- Stops a swinging sleeve from moving outward along its axis, and lets a screw take up the sleeve's end play.
- Datum: the sleeve's axis, crossed at right angles by the axis of the hole in which this part slides.
- Hole: 6.8 mm diameter from 15 to 19.5 mm out, then tapped M8 for the flat-ended set screw that presses on the part.
- Sleeve: ductile iron, with a groove 6 mm wide whose floor is 12.3 mm out. One flank leans 20° from the hole's axis. It starts 2.1 mm to the side of that axis at the floor and moves away from it further out. The part bears on this flank only, not on the floor.
- Thrust: 833 N along the sleeve's axis. The sleeve also turns 60° under the part now and then.
- Oiled before each shift. One per product, 1,500 a year.

A set screw bearing straight on the flank would touch it at a point and scar it as the sleeve swung. A separate sliding plug, with a flat at the flank's own 20°, touches along a line instead. Brass is softer than the iron, so it beds in and the wear falls on the cheap piece.

It is turned from rod to 6.76 mm, 0.04 under its hole, and the flat is milled afterwards. The flat runs 3 mm up from the end. Being round, the plug can turn in its hole until the flat lies against the flank.

The thrust tries to shear it where it leaves the hole: 833 N / 35 mm² = 24 MPa, which is low for brass.

It is 9 mm long. With its end 0.4 mm off the groove's floor, its back stands 21.7 mm out, 2.2 mm inside the tapped part, so the M8 screw still reaches it after wear.

The part in OpenSCAD (millimetres):

```openscad
// Shoe. The origin is the middle of its inner end, 12.7 mm out from the sleeve's axis; Z points outward along the hole, and the flat is on the -X side.

$fn = 96;

PLAY = 0.04;
FLANK = 20;
SHOE_D = 6.8;
SHOE_L = 9;
SHOE_FACE = 3;
SHOE_TOE = SHOE_FACE * tan(FLANK) - (SHOE_D - PLAY) / 2;  // where the shoe's flat meets its end

module shoe() {
    difference() {
        cylinder(d = SHOE_D - PLAY, h = SHOE_L);
        translate([SHOE_TOE, 0, 0])
            rotate([0, -FLANK, 0])
                translate([-SHOE_D, -SHOE_D, -SHOE_D])
                    cube(2 * SHOE_D * [0.5, 1, 1]);
    }
}

shoe();
```
